At the back of a centrifuge, this part carries both pivots of the lid. Positions are from the hinge axis, at the machine's centre plane.

- It stands on a plastic deck 12 mm below the axis, held by two M5 screws, 68 mm either side and 3 mm in front, into steel under the deck.
- The lid's two cheeks have their inner faces 89.8 mm either side. Each turns on a pin with a 14 mm head outside.
- Inward of the cheek each pin has a hexagon, 6.4 mm across flats, that must not turn, then an M6 thread. Disc springs 12.5 mm across and a nut sit inside and pull cheek and bracket together with 600 N.
- Friction gives 1.7 N m a side.
- At 104° the lid's rear edge comes down 8.5 mm behind and 9 mm below the axis, and must stop there.
- A fixed rim of 201 mm radius is centred 202 mm in front.
- Wet cleaning, 70% ethanol. 2,000 a year.

One piece holds both pivots in line, so I bend two ears up from a single 3 mm strip. The cheeks rub on the ears, where paint or zinc would wear off, so the sheet is bare 304 stainless.

The ears' outer faces are 179.6 mm apart and meet the cheeks. Each ear is 14 mm wide with a round top, to match the pin's head. Its hole is a 6.5 mm hexagon that keys the pin, so the friction torque never reaches the nut. The hexagons are broached after bending, which keeps them in line whatever the bends do.

The foot lies on the deck and its top face is 9 mm below the axis. It runs 12 mm behind the axis, so the opened lid's edge lands on steel and not on the deck. In front it is cut to a 202 mm radius, 1 mm clear of the rim. That leaves 12 mm of width at the middle and about 24 mm at the screws, where the load goes down.

CAD program (OpenSCAD, mm):

```openscad
// Hinge bracket. The origin is on the rim's axis, 202 mm in front of the
// hinge axis and 177 mm below it; the front is toward -y, and z points up.

$fn = 96;
eps = 0.01;

SIDES = [-1, 1];
CLEAR = 5.5;

function pair(x, y) = [[-x, y], [x, y]];

DECK_Z = 165;
RIM_OUT = 201;
HINGE_Y = 202;
HINGE_Z = 177;
BLOCK_HALF = 94;
CHEEK_T = 4.2;
HINGE_SCREWS = pair(68, 199);
HINGE_T = 3;
EAR_R = 7;
EAR_X = BLOCK_HALF - CHEEK_T;
EAR_HEX = 6.5;
UPRIGHT_HALF = 80;

broached = true;

// A flat-topped section whose two lower corners have radius r.
module trough(half, bottom, top, r) {
    hull() {
        for (s = SIDES)
            translate([s * (half - r), bottom + r])
                circle(r);
        translate([-half, top - 1])
            square([2 * half, 1]);
    }
}

// The section of a sheet that is bent at an inner radius of t.
module bent(half, bottom, top, t) {
    difference() {
        trough(half, bottom, top, 2 * t);
        trough(half - t, bottom + t, top + 1, t);
    }
}

// The outline of an ear, seen from the side.
module ear() {
    hull() {
        translate([HINGE_Y, HINGE_Z])
            circle(EAR_R);
        translate([HINGE_Y - EAR_R, DECK_Z - 1])
            square([2 * EAR_R, 1]);
    }
}

module holes(places, d, depth = 400) {
    for (p = places)
        translate(p)
            cylinder(d = d, h = depth);
}

module oblong(half, y, radius) {
    translate([-half, y[0]])
        offset(r = radius)
            translate([radius, radius])
                square([2 * (half - radius), y[1] - y[0] - 2 * radius]);
}

difference() {
    union() {
        // bent sheet with rounded ears
        intersection() {
            translate([0, HINGE_Y, 0])
                rotate([90, 0, 0])
                    linear_extrude(2 * EAR_R + 2, center = true)
                        bent(EAR_X, DECK_Z, HINGE_Z + EAR_R + eps, HINGE_T);
            rotate([90, 0, 90])
                linear_extrude(2 * BLOCK_HALF, center = true)
                    ear();
        }
        translate([0, 0, DECK_Z])
            linear_extrude(HINGE_T)
                oblong(UPRIGHT_HALF, [190, 214], 2);
    }

    // clearance around the rim
    holes([[0, 0]], 2 * (RIM_OUT + 1), $fn = 720);
    holes(HINGE_SCREWS, CLEAR);

    if (broached)
        translate([0, HINGE_Y, HINGE_Z])
            rotate([90, 0, 90])
                linear_extrude(2 * BLOCK_HALF, center = true)
                    circle(EAR_HEX / 2 / cos(30), $fn = 6);
}
```
